Base shell of a boat toilet, standing on the deck. Datum: deck level, centre plane; x right, y aft, z up, mm.
- Upper shell meets it at z 146. Outline: y −240 to 241, corners at x ±160 front, ±199 rear, radius 45, sides bulged 5 %. Its edge is rebated to 1.5 inside that outline at z 146, 2.4 at z 149.3.
- Upper shell's front boss ends at (0, −211, 196) and takes a 4.8 screw from below.
- Its rear catch ledge: top z 166, face y 234.3, 24 wide, with a finger window above.
- Waste sump: three ears, undersides z 68.5, 66 from (0, −15) at 30, 150 and 270 degrees; 4.8 screws.
- Entering: pipe with 52 square flange, right, y 101, z 35; 25 hose, rear, x 0, z 90.
- Load: 1,500 N down, at worst near the front.
- Deck reachable only from above. Salt water. 10,000 a year.

The shell must widen from a modest footprint to the given outline, carry a sitter and hold the sump. I mould it in ABS with 3.5 mm walls; it flares upward all the way, so the core lifts out.

A 3 mm lip stands 2 mm inside the outline, which leaves 0.5 mm of play in the rebate, and its taper guides the top on. At the front a hollow tube lets the screw's head sit at z 142 and rises to meet the boss at z 196. At the rear a tongue with a barb hooks about 3 mm over the ledge. The wall is notched below the barb, so the mould reaches under it without a slide.

Three cored posts take the sump's ears. Four deck screws go through bosses 16 mm high, each tied to floor and wall by a star of ribs, because a sitter on the overhanging front edge tips the shell and pulls at the rear pair. The side window is about 74 x 68 mm, so the flange passes; the rear one is round and clears the hose.

The part in FreeCAD (millimetres):

```python
"""Lower housing."""

import FreeCAD as App
import Part
from FreeCAD import Vector
from math import cos, radians, sin, sqrt, tan

WALL = 3.5
DRAFT = 1
SIDE_DRAFT = 0.6
CORNER, BOW = 45, 0.05
JOINT_Z = 146
DECK_Z = 238
UPPER_ROWS = [(JOINT_Z, -240, 241, 160, 199), (DECK_Z, -222, 233, 152, 196), (315, -194, 217, 133, 177)]
LOWER_ROWS = [(0, -118, 142, 136, 150), (45, -131, 180, 144, 167), (85, -153, 213, 151, 184), (110, -182, 229, 154, 192),
              (130, -216, 237, 157, 196), UPPER_ROWS[0]]
LIP = 2
LIP_H = 3
LIP_LEAD = 0.9
FRONT_SCREW_Y, FRONT_HEAD_Z, FRONT_BOSS_Z = -211, 142, 196  # a stubby driver standing over the deck reaches the head
LOCK_Y, LOCK_Z, LOCK_W, LOCK_H = 232.5, 166, 24, 19  # rear snap lock
DECK_HOLES = [(side * x, y) for side in (-1, 1) for x, y in ((130, -70), (142, 50))]  # with the top off, a driver passes beside the bowl
DECK_BOSS_D, DECK_BOSS_H, DECK_RIB_R = 15, 16, 32
OUTLET_Y = -15
SUMP_Z = 73
HOSE_Z = 90
POST_R, POST_Z = 66, 68.5
POSTS = [(POST_R * cos(radians(a)), POST_R * sin(radians(a))) for a in (30, 150, 270)]
PIPE_Z = 35
PUMP_Y = 101
HOSE_D = 25


def peg(d0, d1, start, end, x=0, y=0):
    """A round upright bar, d0 across at its start and d1 at its end."""
    return Part.makeCone(d0 / 2, d1 / 2, end - start, Vector(x, y, start))


def hanging_block(width, depth, height, draft, y, top):
    """A block of the given size at its top, widening downward by the draft."""
    growth = 2 * height * tan(radians(draft))
    x0, z0 = (width + growth) / 2, (depth + growth) / 2
    x1, z1 = width / 2, depth / 2
    block = Part.makeWedge(-x0, 0, -z0, -z1, -x1, x0, height, z0, z1, x1)
    block.Placement = App.Placement(Vector(0, y, top - height), App.Rotation(Vector(1, 0, 0), 90))
    return block


def arc(centre, start, end):
    """The shorter arc about the centre from start to end."""
    radius = (start - centre).Length
    middle = centre + ((start + end) * 0.5 - centre).normalize() * radius
    return Part.Arc(start, middle, end).toShape()


def outline(row, inset=0.0, lift=0.0):
    """A housing's level section: four bowed sides with round corners."""
    z, front, rear, narrow, wide = row
    near, far = front + 2 * BOW * narrow + inset, rear - 2 * BOW * wide - inset
    corners = [
        Vector(x, y, z + lift)
        for x, y in ((inset - narrow, near), (narrow - inset, near), (wide - inset, far), (inset - wide, far))
    ]
    radius = CORNER - inset

    # centre and radius of each bowed side
    sides = []
    for start, end, side in zip(corners, corners[1:] + corners[:1], (2 * narrow, rear - front, 2 * wide, rear - front)):
        chord = end - start
        sagitta = BOW * side
        bend = ((chord.Length / 2) ** 2 + sagitta ** 2) / (2 * sagitta)
        inward = Vector(-chord.y, chord.x, 0).normalize()
        sides.append(((start + end) * 0.5 + inward * (bend - sagitta), bend))

    # centre and ends of each round corner, tangent to the sides that meet there
    rounds = []
    for (a, bend_a), (b, bend_b) in zip(sides, sides[1:] + sides[:1]):
        axis = b - a
        distance = axis.Length
        axis = axis * (1 / distance)
        along = (distance ** 2 + (bend_a - radius) ** 2 - (bend_b - radius) ** 2) / (2 * distance)
        across = sqrt((bend_a - radius) ** 2 - along ** 2)
        centre = a + axis * along + Vector(-axis.y, axis.x, 0) * across
        first = centre + (centre - a).normalize() * radius
        last = centre + (centre - b).normalize() * radius
        rounds.append((centre, first, last))

    edges = []
    for i, (centre, bend) in enumerate(sides):
        edges += [arc(centre, rounds[i - 1][2], rounds[i][1]), arc(*rounds[i])]
    return Part.Wire(edges)


def step_joint(inset, height):
    """What the housings' step joint encloses."""
    return Part.makeLoft(
        [outline(UPPER_ROWS[0], inset), outline(UPPER_ROWS[0], inset + LIP_LEAD, height)], True, True
    )


def lower_form(inset=0.0, rise=0.0):
    """The lower housing, solid, with its mouth carried straight up by the rise.
    Inside, the rows are lifted too and the nose is drawn back, which keeps the flaring wall even."""
    z, front, *rest = LOWER_ROWS[-1]
    rows = LOWER_ROWS[:-1] + [(z, front + inset, *rest)]
    lifts = [inset] + [0.7 * inset] * (len(rows) - 2) + [0]
    insets = [inset] * 2 + [0.8 * inset] * (len(rows) - 3) + [inset]
    form = Part.makeLoft([outline(*row) for row in zip(rows, insets, lifts)], True, False, False, 8)
    if rise:
        mouth = max(form.Faces, key=lambda face: face.CenterOfMass.z)
        form = form.fuse(mouth.extrude(Vector(0, 0, rise)))
    return form


def window_rim(x, growth):
    """The waste pipe window's section at x, grown on all sides."""
    radius = 22 + growth
    across, up = 72 / 2 - 22, 66 / 2 - 22
    y_out, z_out = Vector(0, radius, 0), Vector(0, 0, radius)
    rounds = []
    for y, z, first, last in (
        (across, up, y_out, z_out),
        (-across, up, z_out, -y_out),
        (-across, -up, -y_out, -z_out),
        (across, -up, -z_out, y_out),
    ):
        centre = Vector(x, PUMP_Y + y, PIPE_Z + 5 + z)
        rounds.append((centre, centre + first, centre + last))
    edges = []
    for i, corner in enumerate(rounds):
        edges += [Part.LineSegment(rounds[i - 1][2], corner[1]).toShape(), arc(*corner)]
    return Part.Wire(edges)


def windows():
    """The lower housing's openings for the waste pipe and for the flush hose."""
    length = 200
    growth = length * tan(radians(DRAFT))
    pipe = Part.makeLoft([window_rim(100, 0), window_rim(100 + length, growth)], True, True)
    hose = Part.makeCone((HOSE_D + 7) / 2, (HOSE_D + 12) / 2, 130, Vector(0, 170, HOSE_Z), Vector(0, 1, 0))
    return pipe, hose


def hollows():
    """The cores in the lower housing's three posts and front screw tube, and the notch under the lock's barb."""
    notch = hanging_block(LOCK_W + 6, 20, 70, SIDE_DRAFT, LOCK_Y + 1.4 + 10, LOCK_Z)
    posts = [peg(12, 6, 0, POST_Z - 21, x, OUTLET_Y + y) for x, y in POSTS]
    return [notch, *posts, peg(13.2, 12, 100, FRONT_HEAD_Z, 0, FRONT_SCREW_Y)]


def ear_slab():
    """The drafted slab that the waste sump's three ears are cut from; it trims the posts to meet them."""
    low, high = POST_Z, SUMP_Z + 40
    rise = 120 * tan(radians(SIDE_DRAFT))
    points = [(0, low), (120, low + rise), (120, high), (-120, high), (-120, low + rise), (0, low)]
    section = Part.Face(Part.makePolygon([Vector(x, -120, z) for x, z in points]))
    return section.extrude(Vector(0, 240, 0))


def deck_boss():
    """A deck screw's boss, with a star of ribs that ties it to wall and floor."""
    shrink = 2 * DECK_BOSS_H * tan(radians(DRAFT))
    rib = hanging_block(2 * DECK_RIB_R - shrink, 2.8 - shrink, DECK_BOSS_H, DRAFT, 0, 1 + DECK_BOSS_H)
    star = rib
    for angle in (60, 120):
        star = star.fuse(rib.rotated(Vector(0, 0, 0), Vector(0, 0, 1), angle))
    # the cone's seam is turned to lie between two ribs
    cone = peg(2 * DECK_RIB_R + 4, DECK_BOSS_D + 14, 1, DECK_BOSS_H - 1)
    cone = cone.rotated(Vector(0, 0, 0), Vector(0, 0, 1), 30)
    return star.common(cone).fuse(peg(DECK_BOSS_D + 0.5, DECK_BOSS_D, 1, DECK_BOSS_H))


# the rear lock's tongue with its press pad, posts, screw tube and deck bosses
# the tongue is full below its barb, where the notch is cut later
profile = [(-3, -56), (5, -56), (5, 0), (4.4, LOCK_H - 4), (2, LOCK_H), (0.6, LOCK_H), (-1.3, 0), (-3, -56)]
tongue = Part.Face(Part.makePolygon([Vector(-LOCK_W, LOCK_Y + y, LOCK_Z + z) for y, z in profile]))
inside = tongue.extrude(Vector(2 * LOCK_W, 0, 0)).common(
    hanging_block(LOCK_W, 600, 80, DRAFT, 0, LOCK_Z + LOCK_H)
)
for x, y in POSTS:
    inside = inside.fuse(peg(18, 10, 1, SUMP_Z, x, OUTLET_Y + y))
    inside = inside.cut(peg(3.5, 3.9, POST_Z - 18, SUMP_Z, x, OUTLET_Y + y))
inside = inside.cut(ear_slab())
inside = inside.fuse(peg(19, 17.5, 100, FRONT_HEAD_Z + WALL, 0, FRONT_SCREW_Y))
inside = inside.fuse(peg(13, 11.5, FRONT_HEAD_Z, FRONT_BOSS_Z, 0, FRONT_SCREW_Y))
inside = inside.cut(peg(5.2, 6.2, FRONT_HEAD_Z, FRONT_BOSS_Z, 0, FRONT_SCREW_Y))
boss = deck_boss()
for x, y in DECK_HOLES:
    inside = inside.fuse(boss.translated(Vector(x, y, 0)))
inside = inside.common(lower_form(WALL / 2, 100))

part = lower_form().fuse(step_joint(LIP, LIP_H))
part = part.cut(lower_form(WALL, LIP_H))
part = part.fuse(inside)
for opening in [*hollows(), *windows()]:
    part = part.cut(opening)
for x, y in DECK_HOLES:
    part = part.cut(peg(7, 7.4, 0, DECK_BOSS_H, x, y))

result = part
Part.show(result)
```
